- Top plate of an outdoor wall lantern. It keeps rain off the glass and air outlets.
- Datum: the body's back plane at its centre, 8 mm from the wall. The body below is 152 mm wide and 118 mm deep, and the plate rests on its rim.
- A skirt fixed beneath is 170 mm wide and runs from 127 mm forward to 6 mm behind the datum.
- Ornament: a steel foot 152 mm wide and 4.76 mm thick passes down through the plate, its rear face on the datum plane.
- An M6 stud comes up 67 mm forward of the datum; a knob on it clamps the plate on to a 30 mm washer.
- A bead of sealant, 5 mm, runs along the wall under the plate.
- Limits: 210 mm wide, 150 mm forward.
- Proof load: 170 N on top. 600 a year.

Rain should drip clear of the skirt, so the plate overhangs it by 7.5 mm in front and at the sides: 185 mm wide and 134.5 mm forward. Behind, it runs 6 mm past the body, over the sealant, and stops 2 mm from the wall so that an uneven wall doesn't hold it off.

The ornament's foot is welded in a slot with 0.1 mm round it. That weld sets the thickness. The foot is 4.76 mm, and I don't want to weld plate to anything under a third as thick, which rules out common 1.5 mm sheet. At 2.28 mm the ratio is about two. The 170 N rests on the body's rim, so strength doesn't decide it.

The stud's hole is 6.6 mm, enough play to line up stud and slot together.

It is mild steel, laser cut flat with 1 mm corners, then tumbled. After welding it is zinc plated and powder coated, with the zinc left free where the washer bears, to earth it.

The model, in CadQuery:

```python
"""Roof."""

import cadquery as cq

SCROLL_T = 4.76
TAB_PLAY = 0.2  # of a tab in its slot
CAGE_W = 152
CAGE_D = 118
ROOF_T = 2.28
ROOF_OUT = 16.5
CORNER_R = 1
ROOF_BACK = 6  # roof and skirt run on behind the cage, over the wall seal
ROOF_W, ROOF_D = CAGE_W + 2 * ROOF_OUT, CAGE_D + ROOF_OUT + ROOF_BACK
AXIS_Y = -67  # stud and knob
M6_CLEAR = 6.6

roof = (
    cq.Workplane("XY")
    .center(0, ROOF_BACK - ROOF_D / 2)
    .rect(ROOF_W, ROOF_D)
    .extrude(ROOF_T)
    .edges("|Z")
    .fillet(CORNER_R)
)

# the scroll is welded in here all round
slot = (
    cq.Workplane("XY")
    .center(0, -SCROLL_T / 2)
    .rect(CAGE_W + TAB_PLAY, SCROLL_T + TAB_PLAY)
    .extrude(ROOF_T)
)
bore = cq.Workplane("XY").center(0, AXIS_Y).circle(M6_CLEAR / 2).extrude(ROOF_T)

result = roof.cut(slot).cut(bore)
```
